The last pinion of a steering servo takes the highest tooth load in the train. Measure downward from the underside of its steel wheel, which is 1.5 mm thick with a 3.5 mm bore and turns with it.

It drives a brass wheel with 29 teeth, module 0.4, 25 degrees, shift -0.1, 8.2 mm away, face from 0.3 to 3.3 mm; reduction 2.42:1. The gear runs freely on a fixed hardened 1.2 mm pin at up to 233 rpm, and rests at 3.45 mm on another pinion whose root diameter is 2.19 mm and which turns the same way, but faster. A bell of 7.6 mm diameter turns 7.05 mm from the axis. Over the gear, a fixed plastic boss of 3 mm diameter round the pin ends 1.8 mm above the wheel's underside and limits the end play.

Tooth load: 60 N at stall, 136 N when a kerb forces the steering back. Greased; 50,000 a year.

With 136 N on a tooth, I choose 42CrMo4. It also runs directly on the greased pin: at 233 rpm a 1.23 mm bore slides at only 0.015 m/s, so a bush is not needed.

The ratio gives 12 teeth, shift +0.1. The tip diameter of 5.68 mm clears the bell by 0.41 mm. Teeth are 3.3 mm long and cover the brass wheel's whole face.

The stub that goes into the wheel is 3.53 mm, a press fit. That is nearly as large as the 3.88 mm root allows, and a large stub grips with more torque. It is 1.6 mm long, 0.1 mm proud of the wheel.

At the other end a plain nose, 2.1 mm across and 0.15 mm high, takes the thrust. It stays inside the root circle of the pinion below, so the two sets of teeth never touch.

CAD program (CadQuery, mm):

```python
"""Third pinion, drawn upside down: z = 0 is the underside of its steel wheel, and +z points down in the servo."""

from math import acos, cos, pi, radians, sin, tan
import cadquery as cq


class Teeth:
    """Involute teeth; backlash is taken off each tooth's thickness."""

    def __init__(self, count, module, shift=0.0, angle=20, backlash=0.02):
        self.count = count
        self.module = module
        self.shift = shift
        self.angle = angle
        self.backlash = backlash

    @property
    def tip(self):
        return self.module * (self.count + 2 + 2 * self.shift)

    @property
    def root(self):
        return self.tip - 4.5 * self.module


PINION_3 = Teeth(12, 0.4, 0.1, 25, backlash=0.01)
GEAR_BORE = 1.23
STACK_PLAY = 0.2  # the gears' end play
THRUST = 0.1  # a pinion's stub stands so far proud of its wheel
GEAR_GAP = STACK_PLAY + 0.1  # between wheels that overlap: more than their end play
LARGE_STUB = 3.5
LARGE_PRESS = 0.03
STUB_CHAMFER = 0.1
THRUST_NOSE_D, THRUST_NOSE_H = 2.1, 0.15  # the third pinion runs on the first with this, inside the roots of both
WHEEL_1_Z, WHEEL_1_T, WHEEL_2_T, WHEEL_3_T, OUTPUT_WHEEL_T = 17.95, 0.7, 0.9, 1.5, 3.0
WHEEL_2_Z = WHEEL_1_Z + WHEEL_1_T + GEAR_GAP
OUTPUT_WHEEL_Z = WHEEL_2_Z + WHEEL_2_T + GEAR_GAP
WHEEL_3_Z = OUTPUT_WHEEL_Z + OUTPUT_WHEEL_T + GEAR_GAP
PINION_3_T = WHEEL_3_Z - OUTPUT_WHEEL_Z


def polar(radius, angle):
    return radius * cos(angle), radius * sin(angle)


def toothed(teeth):
    """The outline of a gear, with a tooth on +x."""
    alpha = radians(teeth.angle)
    base, tip, root = teeth.module * teeth.count / 2 * cos(alpha), teeth.tip / 2, teeth.root / 2
    thickness = teeth.module * (pi / 2 + 2 * teeth.shift * tan(alpha)) - teeth.backlash
    start, step = max(base, root), 2 * pi / teeth.count

    def half(radius):
        pressure = acos(min(base / radius, 1))
        return thickness / (teeth.module * teeth.count) + tan(alpha) - alpha - tan(pressure) + pressure

    flank = [start + (tip - start) * part for part in (0, 0.12, 0.35, 0.65, 1)]
    outline = cq.Workplane("XY").moveTo(*polar(root, -half(start)))
    for k in range(teeth.count):
        mid = k * step
        if root < start:
            outline = outline.lineTo(*polar(start, mid - half(start)))
        outline = (
            outline.spline([polar(r, mid - half(r)) for r in flank[1:]], includeCurrent=True)
            .threePointArc(polar(tip, mid), polar(tip, mid + half(tip)))
            .spline([polar(r, mid + half(r)) for r in flank[-2::-1]], includeCurrent=True)
        )
        if root < start:
            outline = outline.lineTo(*polar(root, mid + half(start)))
        outline = outline.threePointArc(polar(root, mid + step / 2), polar(root, mid + step - half(start)))
    return outline.close()


teeth = PINION_3
face = PINION_3_T
stub = LARGE_STUB + LARGE_PRESS
grip = WHEEL_3_T
nose = THRUST_NOSE_H

pinion = (
    cq.Workplane("XY")
    .circle(stub / 2)
    .extrude(-(grip + THRUST))
    .faces("<Z")
    .chamfer(STUB_CHAMFER)
    .union(toothed(teeth).extrude(face))
    .union(cq.Workplane("XY").circle(THRUST_NOSE_D / 2).extrude(face + nose))
)
for end in (">Z", "<Z"):
    pinion = (
        pinion.faces(end)
        .workplane(origin=(0, 0, 0))
        .cskHole(GEAR_BORE, GEAR_BORE + 2 * STUB_CHAMFER, 90)
    )

result = pinion
```
